This bobbin carries a transformer's coil round a 28 x 43 mm core leg, in windows 14 mm wide and 42 mm high, and holds nine live terminals beside the 14 mm high yoke that closes the windows. From the leg's centre and the window floor, their backs stand 23.3 mm out and their seats 57.5 mm up, seven behind at 7.5 mm pitch and two in front at 0 and -7.5 mm; each has a foot 3.5 mm deep and 6.4 mm wide, a catch 10.4 mm below its seat, a leg 4.9 mm out from its back and an 80 N push 15 mm out. The 120 °C coil is 37.9 mm high and builds 11.8 mm, a liner takes 0.3 mm beside it and 0.2 mm below, 2.6 mm leads rise at 0, ±7.5 and ±15 mm, and 20,000 are needed yearly.

Window width decides the tube. Coil and liner leave 14 - 11.8 - 0.3 = 1.9 mm; the tube's outside stands 1.7 mm from the leg, with a bore of 28.3 x 43.3 mm and a wall of 1.1 mm at its thinnest. Glass-filled PA6 is stiff enough for that at 120 °C. The tube's corners are rounded for the wire.

- **Flanges:** 1.8 mm thick at mid-depth, leaving 37.9 mm for the coil. Five 2.8 mm slots at each end of the upper one pass the leads.
- **Carriers:** pockets 6.2 mm wide squeeze the feet. They are 10.4 mm deep, so the catches snap underneath and the push, 10 mm beyond the carrier, becomes a couple of about 80 x 10 / 10.4 = 77 N. Ribs stand them on the flange.
- **Guard walls:** these rise 3.5 mm above the yoke, between it and the terminals.

Both sides have seven pockets, so the bobbin fits either way round. Bore and pockets open along the mould's pull; two slides form the winding space and slots.

The model, in FreeCAD:

```python
"""Bobbin, z from its underside, which lies 0.2 mm above the window floor."""

import math

import FreeCAD as App
import Part
from FreeCAD import Vector

DRAFT = 0.6
CORE_W = 84
STACK = 43
TONGUE = CORE_W / 3
BORE_W, BORE_D = TONGUE + 0.3, STACK + 0.3  # EI 84 bobbin bore, at its waist
TUBE_W, TUBE_D, TUBE_R = 31.4, 46.2, 1.2
BOBBIN_H, FLANGE_W, FLANGE_D, FLANGE_T = 41.5, 55, 71, 1.8
POLES, PITCH = 7, 7.5
WALL_Y, WALL_TOP = 23.3, 59.3
RAIL_W, RAIL_D, RAIL_H, RAIL_TOP = 54.2, 5, 10.4, 57.3
POCKET_W, POCKET_D = 6.2, 3.5
RIB_T, RIB_D, LEAD_SLOT = 1.2, 2.7, 2.8
COIL_H = BOBBIN_H - 2 * FLANGE_T


def outline(*corners):
    """Closed wire through corners (x, y, z) or, where rounded, (x, y, z, radius)."""
    points = [Vector(*corner[:3]) for corner in corners]
    bends = []
    for i, corner in enumerate(corners):
        point = points[i]
        if not any(corner[3:]):
            bends.append((point,))
            continue
        radius = corner[3]
        back = (points[i - 1] - point).normalize()
        ahead = (points[(i + 1) % len(points)] - point).normalize()
        half = back.getAngle(ahead) / 2
        reach = radius / math.tan(half)
        middle = point + (back + ahead).normalize() * (radius / math.sin(half) - radius)
        bends.append((point + back * reach, middle, point + ahead * reach))
    edges = []
    for i, bend in enumerate(bends):
        if len(bend) == 3:
            edges.append(Part.Arc(*bend).toShape())
        edges.append(Part.LineSegment(bend[-1], bends[(i + 1) % len(bends)][0]).toShape())
    return Part.Wire(edges)


def rectangle(width, y1, y2, z, radius=0):
    """Level rectangle, its corners at y2 rounded."""
    x = width / 2
    return outline((-x, y1, z), (x, y1, z), (x, y2, z, radius), (-x, y2, z, radius))


def drafted(width, depth, height):
    """Upright block from y = 0, narrowing along y."""
    x1, x2 = width / 2, width / 2 - depth * slope
    base = outline((-x1, 0, 0), (x1, 0, 0), (x2, depth, 0), (-x2, depth, 0))
    return Part.Face(base).extrude(Vector(0, 0, height))


def row(count):
    return [(i - (count - 1) / 2) * PITCH for i in range(count)]


slope = math.tan(math.radians(DRAFT))
rail_z = RAIL_TOP - RAIL_H
mouth = BORE_D + (2 * WALL_TOP - BOBBIN_H) * slope
rib_l, rib_h = FLANGE_D / 2 - WALL_Y - 1.5, rail_z - BOBBIN_H

side = outline(
    (-RIB_T, 0, 0),
    (-RIB_T, rib_l, 0),
    (-RIB_T, RIB_D, RIB_T, 1.5),
    (-RIB_T, RIB_D, rib_h),
    (-RIB_T, 0, rib_h),
)
rib = Part.Face(side).extrude(Vector(2 * RIB_T, 0, 0)).common(drafted(RIB_T, rib_l, rib_h))

# The half at +y is built first, then mirrored

# guard wall between terminals and core
x1 = (FLANGE_W - 0.2) / 2
x2 = x1 - (WALL_TOP - BOBBIN_H) * slope
wall = Part.Face(outline(
    (-x1, WALL_Y, BOBBIN_H),
    (x1, WALL_Y, BOBBIN_H),
    (x2, WALL_Y, WALL_TOP, 2),
    (-x2, WALL_Y, WALL_TOP, 2),
)).extrude(Vector(0, BORE_D / 2 - WALL_Y, 0))

# terminal carrier
inset = RAIL_H * slope
rail = Part.makeLoft([
    rectangle(RAIL_W, WALL_Y - 1, WALL_Y + RAIL_D, rail_z, 2),
    rectangle(RAIL_W - 2 * inset, WALL_Y - 1 + inset, WALL_Y + RAIL_D - inset, RAIL_TOP, 2 - inset),
], True, True)

ribs = [rib.translated(Vector(x, WALL_Y, BOBBIN_H)) for x in row(POLES - 1)]

# end posts
posts = [
    Part.makeBox(RIB_T, RIB_D, rib_h, Vector(x, WALL_Y, BOBBIN_H))
    for x in (-RAIL_W / 2, RAIL_W / 2 - RIB_T)
]
bobbin = wall.multiFuse([rail] + ribs + posts).removeSplitter()

# pockets for the terminals' feet
pocket = Part.makeLoft([
    rectangle(POCKET_W - 2 * inset, WALL_Y + inset, WALL_Y + POCKET_D - inset, rail_z),
    rectangle(POCKET_W, WALL_Y, WALL_Y + POCKET_D, RAIL_TOP),
], True, True)
bobbin = bobbin.cut([pocket.translated(Vector(x, 0, 0)) for x in row(POLES)])

# upper flange, slotted into fingers for the leads
x, y = FLANGE_W / 2, FLANGE_D / 2
slot_2 = LEAD_SLOT / 2
slot_1 = slot_2 - (y - WALL_Y) * slope
corners = [(-x, 0, BOBBIN_H), (x, 0, BOBBIN_H), (x, y, BOBBIN_H, 5)]
for slot_x in reversed(row(POLES - 2)):
    corners += [
        (slot_x + slot_2, y, BOBBIN_H, 1.5),
        (slot_x + slot_1, WALL_Y, BOBBIN_H),
        (slot_x - slot_1, WALL_Y, BOBBIN_H),
        (slot_x - slot_2, y, BOBBIN_H, 1.5),
    ]
corners.append((-x, y, BOBBIN_H, 5))
bobbin = bobbin.fuse(Part.Face(outline(*corners)).extrude(Vector(0, 0, -FLANGE_T)))

# lower flange
flange = Part.Face(rectangle(FLANGE_W, 0, FLANGE_D / 2, 0, 3)).extrude(Vector(0, 0, FLANGE_T))

# winding space, drafted for the slides
spread = FLANGE_D / 2 * slope
space = Part.Face(outline(
    (-CORE_W / 2, 0, FLANGE_T),
    (-CORE_W / 2, FLANGE_D / 2, FLANGE_T - spread),
    (-CORE_W / 2, FLANGE_D / 2, FLANGE_T + COIL_H + spread),
    (-CORE_W / 2, 0, FLANGE_T + COIL_H),
)).extrude(Vector(CORE_W, 0, 0))
bobbin = bobbin.cut(space)
flange = flange.cut(space)
rim = [
    e for e in flange.Edges
    if FLANGE_T - 0.5 < e.CenterOfMass.z < FLANGE_T and e.CenterOfMass.y > 1
]
flange = flange.makeFillet(0.6, rim)

# tube
tube = Part.Face(rectangle(TUBE_W, 0, TUBE_D / 2, 0, TUBE_R)).extrude(Vector(0, 0, BOBBIN_H))
tube = tube.common(drafted(TUBE_W, TUBE_D / 2, BOBBIN_H))
bobbin = bobbin.multiFuse([flange, tube]).removeSplitter()

bobbin = bobbin.fuse(bobbin.mirror(Vector(0, 0, 0), Vector(0, 1, 0))).removeSplitter()

# bore
spread = BOBBIN_H / 2 * slope
x1, y1 = BORE_W / 2, BORE_D / 2
x2, y2 = x1 + spread, y1 + spread
across = Part.Face(outline(
    (-x2, -FLANGE_D / 2, 0),
    (x2, -FLANGE_D / 2, 0),
    (x1, -FLANGE_D / 2, BOBBIN_H / 2),
    (x2, -FLANGE_D / 2, BOBBIN_H),
    (-x2, -FLANGE_D / 2, BOBBIN_H),
    (-x1, -FLANGE_D / 2, BOBBIN_H / 2),
)).extrude(Vector(0, FLANGE_D, 0))
along = Part.Face(outline(
    (-FLANGE_W / 2, -y2, 0),
    (-FLANGE_W / 2, y2, 0),
    (-FLANGE_W / 2, y1, BOBBIN_H / 2),
    (-FLANGE_W / 2, y2, BOBBIN_H),
    (-FLANGE_W / 2, -y2, BOBBIN_H),
    (-FLANGE_W / 2, -y1, BOBBIN_H / 2),
)).extrude(Vector(FLANGE_W, 0, 0))
bobbin = bobbin.cut(across.common(along))

# room for the I stack
y2 = mouth / 2
y1 = y2 - (WALL_TOP - BOBBIN_H) * slope
room = Part.Face(outline(
    (-FLANGE_W / 2, -y1, BOBBIN_H),
    (-FLANGE_W / 2, y1, BOBBIN_H),
    (-FLANGE_W / 2, y2, WALL_TOP),
    (-FLANGE_W / 2, -y2, WALL_TOP),
)).extrude(Vector(FLANGE_W, 0, 0))
bobbin = bobbin.cut(room).removeSplitter()

result = bobbin
Part.show(result)
```
